A powered leg only works if the patient's hip lies on the machine's hip axis. I need a support on each side that stands behind the pelvis, while a belt pulls the patient into it.

It fixes to the inner face of the hip block. That face is flat and upright and has two M6 threads, 44 and 66 mm behind the hip axis and 23 mm above it. A 12 mm foam pad is glued inside the support. The pad's face must be adjustable from 108 to 132 mm behind the axis, with hand tools. Allow for 220 N pushing back on one support, about 65 mm inboard of the block. It touches clothing and is wiped down. We need 20 a year, preferably of one kind.

A strip of 4 mm 5052 sheet does this in one piece: a flat side along the block, a quarter round of 40 mm inside radius, and a 45 mm wing behind the pelvis. The blank is laser cut and then rolled; 5052 bends well and needs no paint. Left as the laser cuts them, its edges would catch clothing and could cut the hand that wipes them. So all of them, the slot's too, are rounded to 0.5 mm before the blank is rolled.

One slot takes both M6 screws. Its end centres are 46 mm apart and the screws 22, so the cup moves 24 mm, which is the whole adjustment.

The wing is 60 mm high. The side keeps that height up to 4 mm in front of the bend, so that the rounded edge runs on smoothly, and tapers from there to a round nose at the slot's front. In the rearmost setting the load bends it at the slot with 220 × 0.064 = 14 N m. That gives about 150 MPa, below the alloy's yield of about 190, so I wouldn't go thinner.

The cup is symmetrical about its mid-height. Turned over, it serves the other side.

CAD program (build123d, mm):

```python
"""Pelvis cup. The belt draws the pelvis into the two cups, which are set in their slots so that the wearer's hips lie on the axes. Turned over, it serves the other side.
x = 0 is the hip block's inner face, y runs back from the hip's axis, and z = 0 is the screws' height, 23 above that axis. Drawn at its foremost setting."""

from math import hypot
from build123d import *

X = Vector(1, 0, 0)
Y = Vector(0, 1, 0)
CUP_HEIGHT = 60
CUP_NOSE_R = 12
CUP_BEND_Y = 80
CUP_R = 40
CUP_WING = 45
CUP_FLAT = 4  # the taper ends this far before the bend, so that the rounded edge runs on smoothly
CUP_EDGE_R = 0.5  # on every cut edge: a sharp one would catch clothing and could cut a hand
CUP_SCREW_Y, CUP_TRAVEL = (44, 66), 24  # the pad's face sets from 108 to 132 behind the hip's axis
LEG_SHEET = 4
CLEARANCE = {3: 3.4, 4: 4.5, 5: 5.5, 6: 6.6, 8: 9, 10: 11}


def outline(*corners):
    """A sketch from corners (u, v) or (u, v, radius)."""
    with BuildSketch() as shape:
        Polygon(*[c[:2] for c in corners], align=None)
        for u, v, radius in (c for c in corners if len(c) == 3):
            fillet(shape.vertices().sort_by_distance((u, v, 0))[0], radius)
    return shape.sketch


def lug_outline(root, reach, radius, flat, shift=0):
    """A tapered lug: round about the origin, as wide as root at u = reach, and straight from there over the length of flat."""
    with BuildSketch() as shape:
        with BuildLine():
            upper, lower = (reach, shift + root / 2), (reach, shift - root / 2)
            touch = []
            for (u, v), side in ((upper, 1), (lower, -1)):
                far = hypot(u, v)
                along, across = radius ** 2 / far ** 2, side * radius * (far ** 2 - radius ** 2) ** 0.5 / far ** 2
                touch.append((u * along - v * across, v * along + u * across))
            Polyline(touch[0], upper, (reach + flat, upper[1]), (reach + flat, lower[1]), lower, touch[1])
            ThreePointArc(touch[1], (-radius, 0), touch[0])
        make_face()
    return shape.sketch


def bend_section(corner, u_way, v_way, radius, thickness):
    """The quarter ring of a right-angle bend. corner: where the outer faces would meet; the legs run along u_way and v_way."""
    outer = radius + thickness
    with BuildSketch() as shape:
        with Locations((corner[0] + u_way * outer, corner[1] + v_way * outer)):
            Circle(outer)
            Circle(radius, mode=Mode.SUBTRACT)
        with Locations((corner[0] + u_way * outer / 2, corner[1] + v_way * outer / 2)):
            Rectangle(outer, outer, mode=Mode.INTERSECT)
    return shape.sketch


CUP_SLOT_Y = (CUP_SCREW_Y[0] - CUP_TRAVEL, CUP_SCREW_Y[1])
CUP_CENTRE = (LEG_SHEET + CUP_R, CUP_BEND_Y)


def cup_side(slot):
    front, back = CUP_SLOT_Y
    with BuildSketch() as shape:
        with Locations((front, 0)):
            add(lug_outline(CUP_HEIGHT, CUP_BEND_Y - CUP_FLAT - front, CUP_NOSE_R, CUP_FLAT))
        with Locations(((front + back) / 2, 0)):
            SlotCenterToCenter(back - front, slot, mode=Mode.SUBTRACT)
    return shape.sketch


def cup_wing():
    half = CUP_HEIGHT / 2
    return outline((0, -half), (CUP_WING, -half, 20), (CUP_WING, half, 20), (0, half))


radius = CUP_R
thickness = LEG_SHEET
slot = CLEARANCE[6]

(x, y), outer = CUP_CENTRE, radius + thickness
with BuildPart() as shell:
    extrude(Plane.YZ.offset(x - outer) * cup_side(slot), thickness, dir=X)
    extrude(bend_section((x - outer, y + outer), 1, -1, radius, thickness), CUP_HEIGHT / 2, both=True)
    extrude(Pos(x, y + radius) * (Plane.XZ * cup_wing()), thickness, dir=Y)
    taper_end = CUP_BEND_Y - CUP_FLAT
    fillet(shell.edges().filter_by(Axis.X).filter_by_position(Axis.Y, taper_end - 1, taper_end + 1), CUP_NOSE_R)
    wing_end = shell.edges().filter_by(Axis.Z).sort_by(Axis.X)[-2:]
    slot_sides = shell.edges().filter_by(Axis.Y).sort_by(SortBy.LENGTH)[-4:]
    fillet([*wing_end, *slot_sides], CUP_EDGE_R)  # from these the rounding runs on along every cut edge

result = shell.part
```
